Close the wheel side of a small ABS gearbox and carry the axle's main bush. From the axle's centre, x rearward, y up, z from the wheel's middle toward the gears, the box's open face is at z = 18 and spans x = -18 to 33.5, y = -16 to 32.4. Two 2.5 mm dowels stand 2.5 mm out of it at (-14, 10.5) and (27, 13). Pilots for 2.2 mm screws are at (-13, 16), (23.5, 19) and (28, 2). The bush is 4.5 mm across with 4.25 mm below its flange, which faces the gears; the last 0.5 mm of its other end is tapered. A loose 2 mm gear pin ends at z = 16.1, at (7.70, 12.93), and must not escape. The turning wheel's boss ends at z = 13. With 53 N on the wheel, the bush presses on its seat with 114 N. Two a year.

There are 5 mm between the box and the wheel's boss. A 4 mm cover leaves 1 mm of air and surrounds nearly all of the bush's 4.25 mm. The seat's lead-in takes 0.3 mm of that and the bush's taper 0.25 mm, so 3.45 mm bear. The seat then carries 114 / (4.5 x 3.45) = 7.3 MPa, which ABS takes.

The bush must line up with its partner in the box, so location and clamping are separate. The dowels fit reamed holes of 2.52 mm, while the screws pass through loose 2.4 mm holes and only clamp. I mill the cover from sheet with its inner face up and ream the seats of bush, pin and dowels from one zero.

The pin's seat is blind. Reamed 2 mm deep, with a slightly deeper drill point, it leaves material outside the pin and keeps it in. The outline follows the box, so the two close flush.

The part in CadQuery (millimetres):

```python
"""Gear cover."""

import math
import cadquery as cq

SHEET = 3
DECK_TOP = 80
DECK_UNDER = DECK_TOP - SHEET
SERVO_GEAR_SIDE = 10
SERVO_COLLAR_H = 1.6
SPLINE_H = 3.8
SPLINE_END = SERVO_GEAR_SIDE + SERVO_COLLAR_H + SPLINE_H
HORN_FLOOR = 1.2
HORN_FACE = SPLINE_END + HORN_FLOOR
TAPPING_HOLE = 2.4
HEAD_TOP = DECK_UNDER - HORN_FACE - SHEET
HEAD_UNDER = HEAD_TOP - SHEET
DRIVE_D = 44
MODULE, PINION_TEETH, IDLER_TEETH, OUTPUT_TEETH = 0.5, 10, 40, 50  # stock gears
MESH_PLAY = 0.05
MOTOR_CENTRES, AXLE_CENTRES = (MODULE * (PINION_TEETH + teeth) / 2 + MESH_PLAY for teeth in (IDLER_TEETH, OUTPUT_TEETH))
MOTOR_AT = (17, 4.5)
MOTOR_REACH, MOTOR_ANGLE = math.hypot(*MOTOR_AT), math.atan2(MOTOR_AT[1], MOTOR_AT[0])
IDLER_SWING = math.acos((AXLE_CENTRES**2 + MOTOR_REACH**2 - MOTOR_CENTRES**2) / (2 * AXLE_CENTRES * MOTOR_REACH))
IDLER_AT = (AXLE_CENTRES * math.cos(MOTOR_ANGLE + IDLER_SWING), AXLE_CENTRES * math.sin(MOTOR_ANGLE + IDLER_SWING))
COVER_Z = 14
BOX_Z = 18
BOX_TOP = HEAD_UNDER - DRIVE_D / 2
BOX_FRONT, BOX_REAR, BOX_AXLE_R = -18, 33.5, 16
BOX_FRONT_R, BOX_REAR_R = 15, 9
COVER_SCREWS = [(-13, 16), (23.5, 19), (28, 2)]
DOWELS = [(-14, 10.5), (27, 13)]
DOWEL_D = 2.5
REAM_STOCK, REAM_SHORT = 0.2, 0.6  # a blind seat is drilled so much narrower and deeper than it is reamed
SLIP = 0.02  # on a reamed hole that takes a bought pin
BUSH_D = 4.5
PIN_D = 2
PIN_Z = 16.1
PIN_PLAY = 0.1
LEAD_IN = 0.3
MOTOR_D = 20.1


def drill_size(d):
    """The drill that goes before a reamer."""
    return round(d - REAM_STOCK, 1)


def seats(part, rows):
    """Reamed holes down from the workplane, each row: diameter, places, depth (None: through)."""
    for d, places, depth in rows:
        part = part.pushPoints(places).cskHole(d, d + 2 * LEAD_IN, 90, depth)
        if depth is not None:
            part = part.pushPoints(places).hole(drill_size(d), depth + REAM_SHORT)
    return part


BOX_REAR_LOW = MOTOR_AT[1] - MOTOR_D / 2
COVER_SEATS = [(BUSH_D, [(0, 0)], None), (PIN_D + SLIP, [IDLER_AT], BOX_Z - PIN_Z + PIN_PLAY), (DOWEL_D + SLIP, DOWELS, None)]

cover = (
    cq.Workplane("XY", origin=(0, 0, COVER_Z))
    .polyline([(BOX_FRONT, BOX_TOP), (BOX_FRONT, -BOX_AXLE_R), (0, -BOX_AXLE_R), (BOX_REAR, BOX_REAR_LOW), (BOX_REAR, BOX_TOP)])
    .close()
    .extrude(BOX_Z - COVER_Z)
)
for corner, radius in [
    ((BOX_FRONT, -BOX_AXLE_R), BOX_FRONT_R),
    ((0, -BOX_AXLE_R), BOX_AXLE_R),
    ((BOX_REAR, BOX_REAR_LOW), BOX_REAR_R),
]:
    middle = (*corner, (COVER_Z + BOX_Z) / 2)
    cover = cover.edges("|Z").edges(cq.selectors.NearestToPointSelector(middle)).fillet(radius)

cover = seats(cover.faces(">Z").workplane(origin=(0, 0, BOX_Z)), COVER_SEATS)
cover = cover.pushPoints(COVER_SCREWS).hole(TAPPING_HOLE)

result = cover
```
